Each levelling-rod pivot has a 30 mm pin that stands out from its boss. On the pin sits a needle bearing, 30 mm wide, whose inner ring is 35 mm across. A washer goes on each side of it, and a lock nut 45 mm across clamps the stack against the pin's 44 mm collar.

Measured from the bearing's end face outward: the needles and their cage lie just outside the inner ring and must not be touched; a seal lip for a 40 mm running surface sits from 2 to 6 mm; the rod's eye, 84 mm across, ends at 8 mm. The stack is fixed at 12 mm per washer. The washer must also keep the rod from wandering sideways. Grease inside, dust and water outside. 3,200 a year.

One washer does three jobs, so it has three diameters. A nose of 34 mm, 1.5 mm long, touches only the 35 mm inner ring; the next step stands clear of needles and cage. The 40 mm step runs from 1.5 to 8.2 mm and gives the seal lip its surface over its full width. The rim is 62 mm across and 3.8 mm thick. It overlaps the eye's end face with 0.2 mm to spare, which guides the rod sideways and shields the seal.

The bore is 30.1 mm, a sliding fit on the pin. C45 stands the nut's clamping force on the narrow nose and gives the lip a firm track. All steps are concentric, so the piece is turned from tube, which leaves little to bore out. Edges are broken only 0.3 mm, because the nose has less than 2 mm of width to bear on. The finish is blackening.

The model, in FreeCAD:

```python
"""Support washer."""

import FreeCAD as App
import Part
from FreeCAD import Vector

NEEDLE_SEAL = (40, 47, 4)
NEEDLE_SHOULDER = (34, 1.5)
SUPPORT_W, SUPPORT_RIM = 12, 3.8
BORE = 30.1
EDGE = 0.3


def spun(points):
    """A closed profile (radius, z) revolved about Z."""
    wire = Part.makePolygon([Vector(r, 0, z) for r, z in points + points[:1]])
    return Part.Face(wire).revolve(Vector(0, 0, 0), Vector(0, 0, 1), 360)


shoulder_r, shoulder_z = NEEDLE_SHOULDER[0] / 2, NEEDLE_SHOULDER[1]
seat_r = NEEDLE_SEAL[0] / 2
rim_r, rim_z = 62 / 2, SUPPORT_W - SUPPORT_RIM
bore_r = BORE / 2

outside = [
    (shoulder_r - EDGE, 0),
    (shoulder_r, EDGE),
    (shoulder_r, shoulder_z),
    (seat_r - EDGE, shoulder_z),
    (seat_r, shoulder_z + EDGE),
    (seat_r, rim_z),
    (rim_r - EDGE, rim_z),
    (rim_r, rim_z + EDGE),
    (rim_r, SUPPORT_W - EDGE),
    (rim_r - EDGE, SUPPORT_W),
]
inside = [
    (bore_r + EDGE, 0),
    (bore_r, EDGE),
    (bore_r, SUPPORT_W - EDGE),
    (bore_r + EDGE, SUPPORT_W),
]

result = spun(outside + inside[::-1])
Part.show(result)
```
